The drone's battery slides in from behind on a flat plate. I need the rail that guides it along one side and holds the lock; the same piece should serve left and right.

Datum: the plate's top face, at mid-length on the rail's centre line, with y toward the rear. The battery's flank is 6.9 mm from the centre line at plate level and leans toward the rail by 1°. The plate is 208 mm long and has M3 threads at y -95, 0 and 80.

Round 8 mm posts stand on the rail at y ±58, their ends 5 mm above the plate. An M4 screw passes up into each.

The lock is a bought index plunger with an M8 body, 12 mm long. Its axis points across the rail at y 95, 11 mm up. A 6 kg battery jerked rearward at 2 g puts 59 N on each plunger. Outdoors; 400 a year.

Most of the rail only has to be a low, straight edge, but the plunger needs height at one end. I mill it from 6061 flat bar and anodise it.

The strip is 12 mm wide, 204 mm long and 5 mm high, which puts the posts' feet at the right level. Its inner face lies about 0.8 mm from the battery at the strip's top edge, enough to slide with dirt on it. At the rear, a block 14 mm long rises to 18 mm and surrounds the plunger's thread.

The M8 thread goes straight through the full width, so the plunger can be screwed in from either face and one rail fits both sides. It has 12 mm of engagement against a side load of 59 N. Three 3.4 mm holes take the plate's screws, and two of 4.5 mm let the post screws through. The strip's ends are rounded to 3 mm.

The part in CadQuery (millimetres):

```python
"""Battery rail."""

import cadquery as cq

CLEAR = {2: 2.4, 2.5: 2.9, 3: 3.4, 4: 4.5, 5: 5.5}
LEG_Y = 58
CARGO_Z = 309
CARGO_T = 5
CARGO_L = 208
BOX_Z = CARGO_Z + CARGO_T
RAIL_W, RAIL_H, RAIL_SCREW_Y = 12, 5, (-95, 0, 80)
LOCK_Y, LOCK_Z, LOCK_BLOCK_L, LOCK_BLOCK_H, LOCK_M = 95, 325, 14, 18, 8  # two sprung index plungers keep the battery in

RAIL_L = CARGO_L - 4
RAIL_HOLES = [(0, s * LEG_Y) for s in (1, -1)]
RAIL_SCREW_HOLES = [(0, y) for y in RAIL_SCREW_Y]

rail = (
    cq.Workplane("XY")
    .rect(RAIL_W, RAIL_L)
    .extrude(LOCK_BLOCK_H)
    .edges("|Z")
    .fillet(3)
    .cut(
        cq.Workplane("XY")
        .box(RAIL_W, RAIL_L, LOCK_BLOCK_H, centered=(True, False, False))
        .translate((0, -RAIL_L / 2 - LOCK_BLOCK_L, RAIL_H))
    )
)

rail = (
    rail.copyWorkplane(cq.Workplane("XY", origin=(0, 0, RAIL_H)))
    .pushPoints(RAIL_HOLES)
    .hole(CLEAR[4])
    .copyWorkplane(cq.Workplane("XY", origin=(0, 0, RAIL_H)))
    .pushPoints(RAIL_SCREW_HOLES)
    .hole(CLEAR[3])
)

# threads stand at their major diameter
rail = rail.copyWorkplane(
    cq.Workplane("YZ", origin=(RAIL_W / 2, LOCK_Y, LOCK_Z - BOX_Z))
).hole(LOCK_M)

result = rail
```
